Between the gearbox and front cap of a push rod, this piece encloses the screw, keeps its nut from turning and houses a switch board. With z = 0 at its rear end and the screw's axis as centre, the cap seats at z = 148, held by three 2.9 mm tapping screws. The nut needs three keys against 6.6 N m, clear of its 24.6 mm round flange. The board is 14.8 mm wide and 1.6 mm thick; its underside lies 26.2 mm below the axis, with solder tails 1 mm lower, and its 6.4 mm wide switches stand up toward the nut. The gearbox's collar covers the first 36.5 mm and has an M3 cross screw at z = 18, 21.5 mm below the axis. Nothing may lie more than 45 mm from the axis. Cleaning spray reaches the outside; output is 50,000 a year.

Everything the tube must do is the same along its length, so one extruded section does it: 6063-T6, sawn to 148 mm, tapped for the M3 screw and anodised.

The round part has a 19 mm radius and a 1.6 mm wall. Three ports at 16 mm radius take the cap's screws. Their ribs, 4.8 mm wide, reach in to 13.7 mm and so also key the nut. Shared by three at about 15 mm radius, 6.6 N m is some 145 N on each. The ports are open toward the bore, which spares the die closed cores.

Below is a channel 18 mm wide outside and 12 mm inside, with grooves that hold the board's edges. Its floor leaves 1.2 mm under the solder tails. The channel's sides are 3 mm thick above the grooves, enough for six turns of the M3 thread. It reaches 30 mm below the axis.

CAD program (CadQuery, mm):

```python
"""Outer tube."""

import cadquery as cq

BOX_L = 71
COLLAR_SCREW_D = 3
COLLAR_SCREW_AT = 89
COLLAR_SCREW_Y = -21.5
TUBE_END, TUBE_R, TUBE_WALL, CHANNEL_HALF, CHANNEL_BELOW = 219, 19, 1.6, 9, 30
CHANNEL_IN, PORT_R, PORT_D, PORT_RIB = 6, 16, 2.4, 4.8
PORT_ANGLES = (90, 210, 330)
TUBE_BORE_R = TUBE_R - TUBE_WALL
BOARD_W = 14.8
BOARD_T = 1.6
BOARD_Y = -26.2
TUBE_L = TUBE_END - BOX_L


def keyhole(radius, half, below, corner=1):
    channel = cq.Workplane(origin=(0, -below / 2, 0)).rect(2 * half, below).extrude(TUBE_L)
    return (
        cq.Workplane()
        .circle(radius)
        .extrude(TUBE_L)
        .union(channel)
        .edges("|Z")
        .filter(lambda e: e.Center().y < -1)
        .fillet(corner)
    )


def port_places(radius=PORT_R):
    return cq.Workplane().polarArray(radius, PORT_ANGLES[0], 360, len(PORT_ANGLES))


outline = keyhole(TUBE_R, CHANNEL_HALF, CHANNEL_BELOW)
bore = keyhole(TUBE_BORE_R, CHANNEL_IN, CHANNEL_BELOW - TUBE_WALL, 0.5)

# grooves for the switch board
grooves = (
    cq.Workplane(origin=(0, BOARD_Y + BOARD_T / 2 + 0.1, 0))
    .rect(BOARD_W + 0.4, BOARD_T + 0.3)
    .extrude(TUBE_L)
    .edges("|Z")
    .fillet(0.3)
)

# screw ports, which also key the nut
ribs = port_places().rect(PORT_RIB - 0.2, PORT_RIB).extrude(TUBE_L).edges("|Z").fillet(0.8)
port_holes = port_places().circle(PORT_D / 2).extrude(TUBE_L)
port_slots = port_places(PORT_R - PORT_RIB / 2).rect(PORT_RIB, PORT_D / 2).extrude(TUBE_L)

# M3
collar_screw = (
    cq.Workplane("YZ", origin=(CHANNEL_HALF, COLLAR_SCREW_Y, COLLAR_SCREW_AT - BOX_L))
    .circle(COLLAR_SCREW_D / 2)
    .extrude(-(CHANNEL_HALF - CHANNEL_IN + 1))
)

result = (
    outline.cut(bore)
    .cut(grooves)
    .union(ribs)
    .cut(port_holes)
    .cut(port_slots)
    .cut(collar_screw)
)
```
